- Keeps the equipment deck of a small space rover at a fixed height over its lower frame, and keeps the shell's heat and cold away from it.
- Datum: the frame's inner face. The deck's underside lies 9.0 mm above it.
- The frame has a seat 4.5 mm across and 1.5 mm deep. The deck, 3.2 mm thick, has a 4.5 mm through hole; another part enters it 1.3 mm from above. The frame's seat is chamfered to 5.1 mm at its mouth; the deck's hole is plain on the underside.
- A stainless M3 button-head screw runs through frame, spacer and deck, and pulls them together. Its head bears on a phenolic skin, 0.8 mm thick, outside the frame; its thread holds in the part above the deck, which is phenolic too.
- Six share 165 N at launch, besides the screws' pull.
- Heat leak: 1 mW/K at most for each.
- Shell from −80 to +70 °C, in vacuum.
- Twelve a year.

Heat rules out metal. With a section of about 21 mm² and 9 mm of length, aluminium would pass some 380 mW/K. Phenolic laminate, at about 0.3 W/m K, passes 0.7 mW/K, and it turns well from rod, which suits a dozen a year.

The steel screw is a second path. From metal to metal it would pass some 13 mW/K, but it bears only on phenolic: the 0.8 mm under its head and 16 mm of steel hold it to 3.4 mW/K at most. With the spacer that makes up to 4.1 mW/K at each of the six places, and the deck's heat balance must count it.

The body is 6 mm across and exactly 9.0 mm between its shoulders, which set the deck's height. Outside the seat's chamfer, the lower shoulder still bears on about 8 mm². One sixth of the launch load, 27.5 N, presses there with 3.5 MPa. The screw presses far harder: at 0.18 N m it pulls with some 300 N, which makes 42 MPa in all. Phenolic rod bears about 120 MPa endwise, so the screw is tightened with a torque driver, to 0.18 N m and no more; the 1 N m usual for M3 in steel would crush the shoulder.

A spigot at each end, 4.44 mm across and 1.3 mm long, centres the spacer in frame and deck, so the screw needn't locate anything. In the frame's seat 0.2 mm remain under it, and in the deck 0.6 mm remain before the part from above, so the shoulders always touch first. The 3.1 mm bore clears the screw and leaves 0.67 mm of wall in the spigots. Both ends are alike, so it can't go in wrongly. Chamfers of 0.3 mm lead it in.

The part in CadQuery (millimetres):

```python
"""Deck spacer."""

import cadquery as cq

LEAD_IN = 0.3  # chamfer of the spigots' ends
DRUM_H = 70
HALF_H = DRUM_H / 2
SKIN_T = 0.8
SKIN_Z = HALF_H - SKIN_T
SPIDER_T = 3.2
SPIDER_Z = SKIN_Z - SPIDER_T
PILOT_D = 4.5
PILOT_L = 1.3
DECK_T = 3.2
DECK_Z = -18.8
POST_D = 6
SPACER_BORE = 3.1
SPACER_L = SPIDER_Z + DECK_Z - DECK_T


def pillar_profile(length):
    """From the lower end to the upper; z = 0 is the lower shoulder."""
    pilot = PILOT_D / 2 - 0.03
    end = [(pilot - LEAD_IN, -PILOT_L), (pilot, LEAD_IN - PILOT_L), (pilot, 0), (POST_D / 2, 0)]
    return end + [(r, length - z) for r, z in reversed(end)]


spacer = (
    cq.Workplane("XZ")
    .moveTo(SPACER_BORE / 2, -PILOT_L)
    .polyline(
        [*pillar_profile(SPACER_L), (SPACER_BORE / 2, SPACER_L + PILOT_L)],
        includeCurrent=True,
    )
    .close()
    .revolve(360, (0, 0, 0), (0, 1, 0))
)

result = spacer
```
